Along each side of a wheelchair's seat runs a rail that guards the cushion's edge and gives the rider a handhold.

- Datum: the rear of two cross-bearers. The front one lies 294 mm ahead.
- Each bearer ends in an upright aluminium leg, 12.7 × 31.75 mm, whose top is 29 mm below the cushion's surface and 215 mm from the seat's middle.
- The cushion's side is at 199 mm, and an armrest post at 231 mm; the rail goes between them.
- The cushion is level to 307 mm ahead of the datum. There its top rolls down through 45 degrees at a radius of 125 mm.
- A rider shifting across may put 1,000 N on the rail.
- Hands and thighs touch it. A soft ribbed plug, pushed into each end, covers the cut edge.
- 20 a year.

A round tube suits hands and thighs, and the 32 mm between cushion and post takes 28.6 mm. It rests on the bearers' legs with its top level with the cushion.

The 1,000 N bends it most from the nose's tip, 98 mm ahead of the front leg: by 98 N m. A 3.2 mm wall gives a section modulus of 1,460 mm³ and 67 MPa. That suits 6061, welded to the aluminium legs and aged afterwards.

At the front one bend of 48 degrees follows the cushion's roll. Its centre-line radius of 110 mm shares the roll's centre, as the axis lies 15 mm below the surface. A 28 mm straight finishes the nose. At the rear the tube runs 40 mm past the bearer. One bend in one plane needs a single bender set-up.

The model, in build123d:

```python
"""Seat tube. The origin is the middle of its rear end, 40 mm behind the rear bearer; z runs ahead and x down.
SEAT_REAR and SEAT_KNEE count rearward from a point 22 mm ahead of that bearer."""

from build123d import *

INCH = 25.4
SEAT_TUBE_D = INCH * 9 / 8
SEAT_TUBE_WALL = 3.2
SEAT_REAR, SEAT_KNEE, SEAT_R, SEAT_DIP, SEAT_NOSE = 62, -285, 110, 48, 28
SEAT_PATH = [SEAT_REAR - SEAT_KNEE, (SEAT_DIP, SEAT_R), SEAT_NOSE]


def run(path):
    """The centre line of a bent bar and the place of its far end. It starts along +z and bends toward +x.
    A number is a straight; (angle, radius) a bend; (angle, radius, turn) a bend after turning the bar."""
    place, edges = Location(), []
    for step in path:
        if isinstance(step, tuple):
            angle, r, turn = (*step, 0)[:3]
            place *= Rot(0, 0, turn)
            spots = [place * Pos(r, 0, 0) * Rot(0, angle * k / 2, 0) * Pos(-r, 0, 0) for k in range(3)]
            edges.append(Edge.make_three_point_arc(*(s.position for s in spots)))
        else:
            spots = [place, place * Pos(0, 0, step)]
            edges.append(Edge.make_line(*(s.position for s in spots)))
        place = spots[-1]
    return Wire(edges), place


def ring(d, wall):
    return Face(Wire.make_circle(d / 2), [Wire.make_circle(d / 2 - wall)])


with BuildPart() as part:
    sweep(ring(SEAT_TUBE_D, SEAT_TUBE_WALL), run(SEAT_PATH)[0])

result = part.part
```
